This part closes the rear of a milling machine's electronics bay from roof to belly between plastic side covers, an upper and a lower one on each side, that lap over it from ±215 mm and ±218 mm outward, and 200 are made a year. Measured behind the roof seam and up from the bench, its outer face follows the covers: level at 512 mm, falling at 20 degrees from 50 mm behind the seam, upright at 133 mm behind between 482 and 48 mm up, then in at 20 degrees to a floor pan at 15 mm; M4 screws join it to a wall flange (±115 mm) and two hood hinges (±143, ±165, ±187 mm) 11.5 mm behind the seam, to the 423 mm wide pan (0, ±150 mm) 31 mm behind it, and to the covers at ±224 mm, 88, 180 and 440 mm up. A 390 x 214 mm electronics plate centred 345 mm up and a 57 mm square motor centred 101 mm up must pass through it, the lower covers' decks enter to ±218 mm at 120 to 123 mm up, and the hinges pull with about 100 N. An M4 stud for the part's earth lead is pressed in 380 mm up and 212 mm left of the middle, seen from the machine's front.

Roof, back and belly can be one sheet, which saves two joints that would leak dust and need their own earth leads. It is 1.5 mm 5052, laser-cut, 462 mm wide, so 16 mm lies under each upper cover and 13 mm under each lower one. Two sharp 20 degree bends are made on the brake; the two knees are pressed there too, with a radius punch, to an inner radius of 15.5 mm.

The upper opening is 394 x 218 mm, 2 mm clear of the electronics plate all round. The lower one is 96 x 70 mm, to let the motor out with its cable. Both get flat lids, on M4 clinch nuts.

The hinge screws pass through plain holes into the wall flange below, so the 100 N pull clamps two sheets and doesn't hang on this one alone. The belly narrows to 417 mm where it enters the pan, and small side notches let the covers' decks pass.

CAD program (CadQuery, mm):

```python
"""Back shell. Roof, back and rear belly in one sheet. The roof seam lies at y = 139, with y toward the rear, and the bench at z = 0"""

from math import radians, tan
import cadquery as cq

LAP_X = 231
END_Y = 275
ROOF_Z = 515
KNEE_Z = 484
LOW_KNEE_Z = 46
DECK_Z = 122
DECK_X = 218
SLOPE = 20
COVER_GAP = 1
WALL, EDGE_R, KNEE_R = 3, 6, 20
FORM_PLAY = 0.2  # between a cover's untooled face and the metal that it is screwed to
SEAM_Y = 139
SEAM_GAP = 4
SHEET, BEND_R = 1.5, 1.5
BEND = SHEET + BEND_R
DRAWER_Z = 15
PAN_X = 211.5
PAN_Y = 178
ROOF_SCREW_XS, BELLY_SCREW_XS, BELLY_SCREW_Y = (-115, 115), (-150, 0, 150), 170
PANEL_SCREW_X, PANEL_SCREW_ZS, BASE_SCREW_Z = 224, (180, 440), 88
HATCH_AT, HATCH_SIZE, HATCH_LAP = (0, 345), (426, 250), 16
MOTOR_PORT = (96, 70)
MOTOR_COVER_PITCH = 110
EARTH_AT = dict(cover=(-50, 420), shell=(-212, 380), wall=(-170, 301), upright=(178, 335))
HINGE_XS, HINGE_HOLES, HINGE_REACH = (165, -165), (-22, 0, 22), 11.5
PLATE = 12
HOLDER_H = 19
TABLE_Z = 132
SADDLE_Z = TABLE_Z - PLATE
Y_SCREW_Z = SADDLE_Z - HOLDER_H
CLEAR = {3: 3.4, 4: 4.5, 5: 5.5}
CLINCH = {3: (4.2, 6.3, 1.5), 4: (5.4, 7.9, 2)}  # hole, body, height
SIDES = (1, -1)
INNER_Y = END_Y - WALL
INNER_Z = ROOF_Z - WALL


def opening(spot, width, height, radius):
    """A rounded rectangle about a spot (x, z) on the back."""
    return cq.Sketch().push([spot]).rect(width, height).reset().vertices().fillet(radius)


TRIM = 20  # half the width of the blocks that narrow the belly, and their reach behind the pan
ROOF_HOLES = [(x, SEAM_Y + HINGE_REACH) for x in (*ROOF_SCREW_XS, *(x + u for x in HINGE_XS for u in HINGE_HOLES))]
BELLY_HOLES = [(x, BELLY_SCREW_Y) for x in BELLY_SCREW_XS]
PANEL_HOLES = [(k * PANEL_SCREW_X, z) for k in SIDES for z in (BASE_SCREW_Z, *PANEL_SCREW_ZS)]
HATCH_SCREWS = [
    (HATCH_AT[0] + i * (HATCH_SIZE[0] - HATCH_LAP) / 2, HATCH_AT[1] + k * (HATCH_SIZE[1] - HATCH_LAP) / 2)
    for i in (-1, 0, 1)
    for k in SIDES
]
COVER_HOLES = [*HATCH_SCREWS, *((k * MOTOR_COVER_PITCH / 2, Y_SCREW_Z) for k in SIDES)]

knee_miter, bend_miter = tan(radians(45 - SLOPE / 2)), tan(radians(SLOPE / 2))
shift = WALL * knee_miter
high, low, run, radius = KNEE_Z - shift - FORM_PLAY, LOW_KNEE_Z + shift, 1 / tan(radians(SLOPE)), KNEE_R - WALL - SHEET
belly_y, roof_y = INNER_Y - (low - DRAWER_Z) * run, INNER_Y - (INNER_Z - high) * run
belly_end, roof_end = BELLY_SCREW_Y - HATCH_LAP / 2, SEAM_Y + SEAM_GAP / 2

# the bends' corners, from the belly to the roof
outer = [(belly_y, DRAWER_Z), (INNER_Y, low), (INNER_Y, high), (roof_y, INNER_Z)]
inner = [
    (belly_y - SHEET * bend_miter, DRAWER_Z + SHEET),
    (INNER_Y - SHEET, low + SHEET * knee_miter),
    (INNER_Y - SHEET, high - SHEET * knee_miter),
    (roof_y - SHEET * bend_miter, INNER_Z - SHEET),
]
shell = (
    cq.Workplane("YZ")
    .polyline([
        (belly_end, DRAWER_Z), *outer, (roof_end, INNER_Z),
        (roof_end, INNER_Z - SHEET), *inner[::-1], (belly_end, DRAWER_Z + SHEET),
    ])
    .close()
    .extrude(LAP_X, both=True)
)
for outside, inside, r in zip(outer, inner, (BEND_R, radius, radius, BEND_R)):
    shell = shell.edges(cq.selectors.NearestToPointSelector((0, *outside))).fillet(r + SHEET)
    shell = shell.edges(cq.selectors.NearestToPointSelector((0, *inside))).fillet(r)

# narrower in the pan
trims = (
    cq.Workplane("XY", origin=(0, PAN_Y + TRIM, DRAWER_Z))
    .transformed(rotate=(SLOPE, 0, 0))
    .pushPoints([(k * (PAN_X - BEND + TRIM), -PAN_Y / 2) for k in SIDES])
    .box(2 * TRIM, PAN_Y, DECK_Z)
)
shell = shell.cut(trims)

# openings and holes in the back
shell = (
    shell.copyWorkplane(cq.Workplane("XZ", origin=(0, INNER_Y, 0)))
    .placeSketch(
        # the lower side covers' decks pass here
        *[opening((k * LAP_X, DECK_Z - EDGE_R / 2), 2 * (LAP_X - DECK_X + COVER_GAP), 2 * EDGE_R, 1) for k in SIDES],
        opening(HATCH_AT, HATCH_SIZE[0] - 2 * HATCH_LAP, HATCH_SIZE[1] - 2 * HATCH_LAP, 4),
        opening((0, Y_SCREW_Z), *MOTOR_PORT, 4),
    )
    .cutBlind(SHEET)
    .pushPoints([*PANEL_HOLES, *COVER_HOLES])
    .circle(CLINCH[4][0] / 2)
    .cutBlind(SHEET)
    .pushPoints([EARTH_AT["shell"]])
    .circle(4 / 2)
    .cutBlind(SHEET)
)

# holes in the roof and the belly
shell = (
    shell.copyWorkplane(cq.Workplane("XY", origin=(0, 0, INNER_Z)))
    .pushPoints(ROOF_HOLES)
    .hole(CLEAR[4], SHEET)
    .copyWorkplane(cq.Workplane("XY", origin=(0, 0, DRAWER_Z + SHEET)))
    .pushPoints(BELLY_HOLES)
    .hole(CLINCH[4][0], SHEET)
)

result = shell
```
